Air for a rectifier, 14 litres a second, enters through this panel, which also carries the controls and must keep out a 12 mm finger; 3,000 are needed a year. It covers a case front 149 wide and 166.5 high. From its lower left corner (x/z) it fixes to the case at 23/8, 142.5/8 and 23/158.5, and to the cover at 142.5/158.5 and, from above, at x 109.5, 8 behind the face. It takes breaker bosses of 15.8 diameter at x 22, 41 and 60, z 79.5, the last two one unit, with screws 21 above and below each; a meter bezel 63 x 31 at 52/32; a 12 mm fuse holder with a key on top at 102.5/60; and, at x 13.5, a toggle at z 142, lamps at 122, 115.5 and 109, and 2 mm probe jacks at 41 and 33. Its back carries a welded M4 stud for the panel's earth lead at 128/48, and welded M3 standoffs for the meter board at 16.5/21.5 and 87.5/42.5. Flanges behind block air right of x 137.5 and, above z 152.5, left of 29.

I fill the space above and to the right of the breakers with vents: 194 square holes of 4 mm, 3,104 mm² in all. At 14 l/s the air passes them at 4.5 m/s, and a finger cannot enter. The webs are 2.4 wide, more than the 1.5 sheet thickness, so a cluster tool can punch the field without distorting it. The field lies between x 36 and 137, clear of the flanges behind.

The panel is DC01 steel, turret punched and powder coated. The coat can insulate it from its screws, so the earth lead on the stud must bond it: stud and standoffs, which the model leaves out, are welded on before coating, and their threads and the stud's seat are masked. Toggle and lamps share one slot 5 wide, and the jacks another, which tolerates small errors in their positions. Breaker openings are 16.5 wide round the 15.8 bosses; the two-pole unit gets one long opening. The fuse hole has a notch for the key, so the holder cannot turn.

A top flange 105 wide and 14 deep, with a tapped collar, takes the cover's screw and stiffens the edge above the vents. The collar's thread is masked from the coat too. The four corner screws are countersunk.

The model, in CadQuery:

```python
"""Front panel."""

import math
import cadquery as cq

W = 149
H = 168
T = 1.5
BEND_R = 1
RELIEF = 2
INNER_H = H - T
RIM = 14
CLEAR_M3, SINK_D = 3.4, 5.6
COLLAR_H = 1.3
FLANGE_X, FLANGE_W = 84.5, 105  # its two reliefs notch the top edge, clear of the vents
CORNERS = [(23, 8), (142.5, 8), (23, INNER_H - 8), (142.5, INNER_H - 8)]
TOP_FRONT_SCREW = (109.5, 8, INNER_H)
VENT, VENT_PITCH, VENT_FIRST = 4, 6.4, (38.4, 158.4)
VENT_FIELDS = [(0, 0, 16, 9), (6, 9, 10, 5)]  # first column, first row, columns, rows
VENTS = [
    (VENT_FIRST[0] + (column + i) * VENT_PITCH, VENT_FIRST[1] - (row + j) * VENT_PITCH)
    for column, row, columns, rows in VENT_FIELDS
    for i in range(columns)
    for j in range(rows)
]
SLOT_X, SLOT_W = 13.5, 5
SLOTS = [(130.5, 49.5), (37, 16)]  # middle, height
POLE, BREAKER_Z, BREAKER_SCREW_PITCH, BOSS_D = 19, 79.5, 42, 16  # hydraulic-magnetic breakers of the 3/4 in size
POLES = [22 + POLE * i for i in range(3)]
PANEL_SEAT = BOSS_D + 0.5
BREAKER_SCREWS = [(x, BREAKER_Z + s * BREAKER_SCREW_PITCH / 2) for x in POLES for s in (1, -1)]
FUSE, FUSE_HOLE, FUSE_KEY = (102.5, 60), 12.4, 2.2
METER = (52, 32)
BEZEL_W = 63
BEZEL_H = 31
BEZEL_PLAY = 0.5

# Sheet with its vents and slots
panel = (
    cq.Workplane("XZ")
    .rect(W, INNER_H, centered=False)
    .extrude(-T)
    .pushPoints(VENTS)
    .rect(VENT, VENT)
    .cutBlind(-T)
)
for z, height in SLOTS:
    panel = panel.pushPoints([(SLOT_X, z)]).rect(SLOT_W, height).cutBlind(-T)

# Openings for the DC and AC breakers, the meter and the fuse
panel = (
    panel.pushPoints([(POLES[0], BREAKER_Z)])
    .circle(PANEL_SEAT / 2)
    .cutBlind(-T)
    .pushPoints([(POLES[1] + POLE / 2, BREAKER_Z)])
    .slot2D(POLE + PANEL_SEAT, PANEL_SEAT)
    .cutBlind(-T)
    .pushPoints([METER])
    .rect(BEZEL_W + BEZEL_PLAY, BEZEL_H + BEZEL_PLAY)
    .cutBlind(-T)
    .pushPoints([FUSE])
    .circle(FUSE_HOLE / 2)
    .cutBlind(-T)
    .pushPoints([(FUSE[0], FUSE[1] + FUSE_HOLE / 2)])
    .rect(FUSE_KEY, FUSE_KEY)
    .cutBlind(-T)
)

# Screw holes
panel = (
    panel.pushPoints(CORNERS)
    .cskHole(CLEAR_M3, SINK_D, 90)
    .pushPoints(BREAKER_SCREWS)
    .hole(CLEAR_M3)
)

# Top flange, with its reliefs
outer = BEND_R + T
bend_z = INNER_H - outer
diagonal = math.sqrt(0.5)
relief_x = (FLANGE_W + RELIEF) / 2
panel = (
    panel.pushPoints([(FLANGE_X, INNER_H)])
    .rect(FLANGE_W, 2 * outer)
    .cutBlind(-T)
    .pushPoints([(FLANGE_X - relief_x, INNER_H), (FLANGE_X + relief_x, INNER_H)])
    .slot2D(2 * (outer + RELIEF), RELIEF, 90)
    .cutBlind(-T)
)
top_flange = (
    cq.Workplane("YZ", origin=(FLANGE_X, 0, 0))
    .moveTo(0, bend_z)
    .threePointArc((outer - outer * diagonal, bend_z + outer * diagonal), (outer, INNER_H))
    .lineTo(RIM, INNER_H)
    .lineTo(RIM, INNER_H - T)
    .lineTo(outer, INNER_H - T)
    .threePointArc((outer - BEND_R * diagonal, bend_z + BEND_R * diagonal), (T, bend_z))
    .close()
    .extrude(FLANGE_W / 2, both=True)
)
panel = panel.union(top_flange)

# Drawn collar, tapped M3
collar = cq.Workplane("XY", origin=TOP_FRONT_SCREW).circle((3 + T) / 2).extrude(-(T + COLLAR_H))
bore = cq.Workplane("XY", origin=TOP_FRONT_SCREW).circle(1.5).extrude(-(T + COLLAR_H))
panel = panel.union(collar).cut(bore)

result = panel
```
